This is the soft outer body of the C13 end of a mains cord. Datum: z runs from the mating face to the cord, y towards earth, with the origin on the cord's axis.

- Enters a C14 inlet: 22.5 to 23 mm wide, at most 15.8 mm high, at least 18 mm long, with 5 mm bevels on the two earth-side corners.
- Pin entries of at least 2.5 x 5 mm at (±7, -2) and (0, 2).
- Encloses a hard contact box, 20.6 x 13.3 mm at z = 1.3 and 21 x 13.7 mm at z = 22, and the crimped wires behind it. At least 1 mm of cover everywhere.
- Anchors an 8.1 mm PVC cord jacket, which starts at z = 43.5, against 137 N, and eases its bending.
- Finger and thumb pull it out with up to 50 N.
- At most 70 mm long and 32 x 23 mm across.
- 500,000 a year, red, never opened.

Soft PVC moulded over the box and cord closes the end for good and fuses to the PVC jacket. The body is 59 mm long, so 15.5 mm of jacket is buried: 137 / (π x 8.1 x 15.5) = 0.35 MPa on the bond, to be tested.

The nose is 23 x 15.8 mm at its root, with 0.5° draft for the front slide. That leaves 1.03 mm over the box's sides. The slots are 2.7 x 5.4 mm, a little larger than the box's windows, so steel can bear on the ledge round each window and hold the box during moulding.

Behind a 26 x 20 mm shoulder the grip narrows to 16.5 mm high at z = 30, with a 0.8 mm finger dish on each wide side. It swells again to 19.5 mm, which gives the fingers a slope to pull on.

The 13.2 mm guard has three staggered slots so that it can bend. They stop at 10.4 mm diameter, 1.15 mm outside the jacket.

The model, in CadQuery:

```python
"""Connector body."""

import cadquery as cq
from math import cos, radians, sin, sqrt, tan

DRAFT, EDGE_R = 0.5, 0.4
PITCH, EARTH_OFF = 14, 4
POLES = [(-PITCH / 2, -EARTH_OFF / 2), (PITCH / 2, -EARTH_OFF / 2), (0, EARTH_OFF / 2)]
NOSE = (23, 15.8, 5, 3)  # width, height, bevel, corner radius
NOSE_L = 18
SLOT, SLOT_R = (2.7, 5.4), 0.25
CONNECTOR_L = 59
CONNECTOR_ROWS = [(NOSE_L, 26, 20, 1.1, 1.1), (22, 26, 20, 1.1, 1.1), (26, 24.5, 19, 1.05, 1.05), (30, 23, 16.5, 1, 1),
                  (34, 22, 17, 0.95, 0.95), (37.5, 21.5, 19.5, 0.9, 0.9), (41, 19.5, 18, 0.8, 0.8), (44.5, 14.5, 14.5, 0.6, 0.6),
                  (48, 13, 13, 0.55, 0.55)]
LEAN = 1.5  # draft of the grip's sides from the parting line
DISH_R, DISH_L, DISH_DEPTH = 5, 12, 0.8
GUARD_D, GUARD_L, GUARD_TAPER, GUARD_EDGE, GUARD_CORE_D = 13.2, 15, 1, 1.5, 10.4
GUARD_SLOT, GUARD_PITCH, GUARD_SIDES = 1.1, 3.3, (-1, 1, -1)
STRIP, BEND_R = 0.6, 1.1
BOX_W, BOX_TOP = 2.8, 3  # inside width, inside top
NECK_Y, NECK_END = 1.5, 23.7
CRIMP_Z = (25.2, 28.6)
CRIMP_W, CRIMP_ROOM, CRIMP_R, CRIMP_DIG, CRIMP_SQUASH = 3.2, 0.6, 0.4, 0.2, 0.02
HOUSING_W, HOUSING_H, HOUSING_R, INNER_R = 21, 13.7, 2.2, 0.8  # at its rear
HOUSING_Z = (1.3, 22)
TOWER_W, EAVES_Y = 7.8, 3
TRENCH_W, TRENCH_Y = 6.2, -2.2  # it leads the melt to the face, so that the pressure stands on both ends
CATCH_W, CATCH_Y, CATCH_Z = 3.6, -2.8, 13
PLAY = 0.1  # a side
FLANGE_T = 1.5
SHIELD, SHIELD_L, SHIELD_AT = (3.9, 1.2), 6.5, (9.8, 0)
RIB, RIB_L, RIB_AT = (4.2, 1.6), 11, (4, -4)
LATCH_W, LATCH_T, BARB, BARB_L, BARB_RAMP = 3, 1, 0.55, 2, (0.7, 1.4)
CORD_D = 8.1
CORE_D = 3
LAY_R = 1.76
CORES = {"Line": -30, "Neutral": 210, "Earth": 90}  # angles in the jacket, seen from the mating face; the rope lay is left out
STRIP_L = 4
EARTH_BOW = (3.4, 1, 0)  # the earth core lies slack, so that a pull reaches it last
INSULATION_Z, JACKET_Z = CRIMP_Z[1] + 0.3, 43.5  # where they begin


def rounded(z, half):
    """A closed wire round the corners (x, y, radius) of a right half and their mirror images."""
    corners = [*half, *((-x, y, radius) for x, y, radius in reversed(half))]
    points = [cq.Vector(x, y, z) for x, y, _ in corners]
    bends = []
    for i, (_, _, radius) in enumerate(corners):
        back = (points[i - 1] - points[i]).normalized()
        ahead = (points[(i + 1) % len(points)] - points[i]).normalized()
        reach = radius / tan(back.getAngle(ahead) / 2)
        bends.append((points[i] + back * reach, back * -1, points[i] + ahead * reach))
    edges = []
    for i, (start, heading, end) in enumerate(bends):
        last = bends[i - 1][2]
        if (start - last).Length > 1e-6:
            edges.append(cq.Edge.makeLine(last, start))
        if (end - start).Length > 1e-6:
            edges.append(cq.Edge.makeTangentArc(start, heading, end))
    return cq.Wire.assembleEdges(edges)


def prism(wire, length):
    return cq.Workplane("XY").add(wire).toPending().extrude(length)


def lofted(*wires):
    return cq.Workplane(obj=cq.Solid.makeLoft(list(wires)))


def drafted_bar(plane, width, height, length, draft):
    """A bar that narrows along its length on all four sides."""
    less = 2 * abs(length) * tan(radians(draft))
    return (
        cq.Workplane(plane)
        .rect(width, height)
        .workplane(offset=length)
        .rect(width - less, height - less)
        .loft()
    )


def rod(d, z0, z1):
    return cq.Workplane("XY", origin=(0, 0, z0)).circle(d / 2).extrude(z1 - z0)


def keyed(z, inset=0):
    """The coupler's outline, with two corners bevelled on the earth side."""
    width, height, bevel, radius = NOSE
    x, y = width / 2 - inset, height / 2 - inset
    bevel -= (2 - sqrt(2)) * inset
    radius -= inset
    return rounded(z, [(x, -y, radius), (x, y - bevel, radius), (x - bevel, y, radius)])


def fan(name):
    """One core's way from its crimp in to the jacket."""
    (x, y), angle = dict(zip(CORES, POLES))[name], radians(CORES[name])
    a = cq.Vector(x, y + BOX_TOP - CRIMP_ROOM / 2, INSULATION_Z)
    b = cq.Vector(-LAY_R * cos(angle), LAY_R * sin(angle), JACKET_Z)
    bow = [(a + b) * 0.5 + cq.Vector(*EARTH_BOW)] if name == "Earth" else []
    return cq.Edge.makeSpline([a, *bow, b], tangents=[cq.Vector(0, 0, 1)] * 2, scale=False)


def cord_end(beyond=5):
    """The stripped end of the cord as the melt meets it."""
    room = rod(CORD_D, JACKET_Z, CONNECTOR_L + beyond)
    room = room.union(rod(2 * LAY_R, JACKET_Z - CORE_D, JACKET_Z))  # no melt gets in between the cores where they close up
    for name in CORES:
        path = fan(name)
        core = cq.Workplane("XY", origin=path.startPoint().toTuple()).circle(CORE_D / 2).sweep(path)
        room = room.union(core)
    return room


def arch(z, t, edge, width=BOX_W, radius=BEND_R):
    """The inside of the contact's folded back, grown by t, down to y = edge."""
    x = width / 2 + t
    return rounded(z, [(x, edge, 0), (x, BOX_TOP + t, radius + t)])


def crimp():
    """The closed crimp, full of strands: a floor, and the two curls of the wings."""
    x, top, curl_y = CRIMP_W / 2, BOX_TOP + STRIP, BOX_TOP - CRIMP_ROOM
    bend, radius = CRIMP_R + STRIP, CRIMP_W / 4 + CRIMP_SQUASH
    curl_x = x - radius
    meet_y = curl_y - sqrt(radius**2 - curl_x**2)
    return (
        cq.Workplane("XY", origin=(0, 0, CRIMP_Z[0]))
        .moveTo(0, meet_y)
        .threePointArc((curl_x, curl_y - radius), (x, curl_y))
        .lineTo(x, top - bend)
        .tangentArcPoint((x - bend, top), relative=False)
        .lineTo(bend - x, top)
        .tangentArcPoint((-x, top - bend), relative=False)
        .lineTo(-x, curl_y)
        .threePointArc((-curl_x, curl_y - radius), (0, meet_y))
        .close()
        .extrude(CRIMP_Z[1] - CRIMP_Z[0])
    )


def crimp_room(z):
    """What the strands fill; the wings meet in the middle and dig into them."""
    x, wing_x, curl_y = CRIMP_W / 2 - STRIP, STRIP - 2 * CRIMP_SQUASH, BOX_TOP - CRIMP_ROOM
    radius = (x - wing_x) / 2
    return rounded(z, [
        (wing_x, curl_y + CRIMP_DIG, CRIMP_DIG - CRIMP_SQUASH),
        (wing_x, curl_y - radius, radius),
        (x, curl_y - radius, radius),
        (x, BOX_TOP, CRIMP_R),
    ])


def crimped_tail():
    """The neck behind the flange, its run-out, and the closed crimp with its strands."""
    rear = HOUSING_Z[1] + FLANGE_T
    neck, inside = (prism(arch(rear, t, NECK_Y), NECK_END - rear) for t in (STRIP, 0))
    run_out, run_out_inside = (
        lofted(arch(NECK_END, t, NECK_Y), arch(CRIMP_Z[0], t, NECK_Y, CRIMP_W - 2 * STRIP, CRIMP_R))
        for t in (STRIP, 0)
    )
    return (
        run_out.cut(run_out_inside)
        .union(neck.cut(inside))
        .union(crimp())
        .union(prism(crimp_room(INSULATION_Z - STRIP_L), STRIP_L))
    )


def housing_outline(z, trench_y=TRENCH_Y, inset=0):
    """An even wall round the three chambers, with a trench under the middle one."""
    x, y = HOUSING_W / 2 - inset, HOUSING_H / 2 - inset
    trench_x, tower_x, eaves_y = TRENCH_W / 2 + inset, TOWER_W / 2 - inset, EAVES_Y - inset
    return rounded(z, [
        (trench_x, trench_y + inset, INNER_R + inset),
        (trench_x, -y, INNER_R - inset),
        (x, -y, HOUSING_R - inset),
        (x, eaves_y, HOUSING_R - inset),
        (tower_x, eaves_y, INNER_R + inset),
        (tower_x, y, HOUSING_R - inset),
    ])


def housing_block():
    """The housing's outside."""
    inset = (HOUSING_Z[1] - HOUSING_Z[0]) * tan(radians(DRAFT))
    return lofted(housing_outline(HOUSING_Z[0], inset=inset), housing_outline(HOUSING_Z[1]))


def barb_window():
    """The way from the rear, through the flange and over the latch, to its barb."""
    plane = cq.Plane((0, CATCH_Y + LATCH_T / 2, CATCH_Z - PLAY), (1, 0, 0), (0, 0, 1))
    return drafted_bar(plane, CATCH_W, LATCH_T, HOUSING_Z[1] + FLANGE_T - CATCH_Z + PLAY, -DRAFT)


def make_latch():
    front, tip_z = HOUSING_Z[1], CATCH_Z - BARB_L
    top, height = CATCH_Y + BARB + PLAY, LATCH_T + BARB + 3 * PLAY
    plane = cq.Plane((0, top - height / 2, front), (1, 0, 0), (0, 0, 1))
    latch = drafted_bar(plane, LATCH_W, height, tip_z - front, DRAFT)
    tip_y = top - (front - tip_z) * tan(radians(DRAFT))
    across, along = BARB_RAMP
    ramp = (
        cq.Workplane("YZ")
        .polyline([
            (tip_y - across, tip_z),
            (tip_y + LATCH_T, tip_z - LATCH_T),
            (tip_y + along * sin(radians(DRAFT)), tip_z + along * cos(radians(DRAFT))),
        ])
        .close()
        .extrude(LATCH_W, both=True)
    )
    return latch.cut(ramp)


def make_housing_cover():
    """It is laid under the crimped contacts' necks."""
    front, rear = HOUSING_Z[1], HOUSING_Z[1] + FLANGE_T
    notches = (  # one over each neck
        cq.Workplane("XY", origin=(0, 0, front))
        .pushPoints([(x, y + BOX_TOP + STRIP + HOUSING_H / 2) for x, y in POLES])
        .rect(BOX_W + 2 * (STRIP + PLAY), HOUSING_H)
        .extrude(FLANGE_T)
    )
    cover = prism(housing_outline(front, CATCH_Y - 2 * LATCH_T), FLANGE_T).cut(notches)
    # Shields keep a stray live strand from the grip's skin; ribs steady the insert in the grip and core out the PVC
    for section, length, (x, y) in ((SHIELD, SHIELD_L, SHIELD_AT), (RIB, RIB_L, RIB_AT)):
        cover = cover.union(
            cq.Workplane("XY", origin=(0, 0, rear))
            .pushPoints([(x, y), (-x, y)])
            .slot2D(*section, 90)
            .extrude(length, taper=DRAFT)
        )
    return cover.union(make_latch())


def grip_section(z, width, height, earth_side, flat_side):
    quarters = []
    for x in (width / 2, -width / 2):
        for y, full in ((height / 2, earth_side), (-height / 2, flat_side)):
            lean = tan(radians(LEAN)) * full * height / width
            quarters.append(cq.Edge.makeBezier([
                cq.Vector(x, 0, z),
                cq.Vector(x * (1 - lean), full * y, z),
                cq.Vector(full * x * (1 - lean), y, z),
                cq.Vector(0, y, z),
            ]))
    return cq.Wire.assembleEdges(quarters)


def smoothed(rows):
    """The rows with another between each two, on a fair curve through its four neighbours."""
    before, after = ([2 * p - q for p, q in zip(rows[i], rows[j])] for i, j in ((0, 1), (-1, -2)))
    wide, out = [before, *rows, after], []
    for four in zip(wide, wide[1:], wide[2:], wide[3:]):
        out += [four[1], [(9 * (b + c) - a - d) / 16 for a, b, c, d in zip(*four)]]
    return [*out, rows[-1]]


def grip(rows, waist, length, rim):
    """Grip and cord guard, with a finger dish on each wide side of the waist row."""
    z, _, height, *_ = rows[waist]
    guard_r = GUARD_D / 2
    guard = cq.Solid.makeCone(
        guard_r + GUARD_L * tan(radians(GUARD_TAPER)), guard_r, GUARD_L, cq.Vector(0, 0, length - GUARD_L)
    )
    body = cq.Workplane(obj=guard).faces(">Z").edges().fillet(GUARD_EDGE)
    body = body.union(lofted(*(grip_section(*row) for row in smoothed(smoothed(rows)))))
    body = body.faces("<Z").edges().fillet(rim)
    for side in (-1, 1):
        centre = cq.Plane((0, side * (height / 2 + DISH_R - DISH_DEPTH), z), (1, 0, 0), (0, 0, side))
        dish = (
            cq.Workplane(centre)
            .ellipseArc(DISH_L, DISH_R, angle1=0, angle2=180, startAtCurrent=False)
            .close()
            .revolve(360, (0, 0, 0), (1, 0, 0))
        )
        body = body.cut(dish)
    for k, side in enumerate(GUARD_SIDES, 1):
        plane = cq.Plane((0, 0, length - k * GUARD_PITCH), (1, 0, 0), (0, side, 0))
        slot = drafted_bar(plane, 2 * GUARD_CORE_D, GUARD_SLOT, GUARD_CORE_D, -2 * DRAFT)
        body = body.cut(slot.cut(rod(GUARD_CORE_D, 0, length)))
    return body


def connector_outside():
    nose = lofted(keyed(0, NOSE_L * tan(radians(DRAFT))), keyed(NOSE_L))
    nose = nose.faces("<Z").edges().fillet(EDGE_R)
    nose = nose.cut(cq.Workplane("XY").pushPoints(POLES).rect(*SLOT).extrude(HOUSING_Z[0]))
    slot_edges = [e for w in nose.faces("<Z").val().innerWires() for e in w.Edges()]
    nose = nose.newObject(slot_edges).fillet(SLOT_R)
    return nose.union(grip(CONNECTOR_ROWS, 3, CONNECTOR_L, EDGE_R))


def connector_insert():
    """The closed housing with its crimps and the cord's end."""
    insert = housing_block().union(make_housing_cover()).union(cord_end())
    tail = crimped_tail()
    for x, y in POLES:
        insert = insert.union(tail.translate((x, y, 0)))
    # The melt that creeps in over the latch and beside the necks is left out
    return insert.union(barb_window())


result = connector_outside().cut(connector_insert())
```
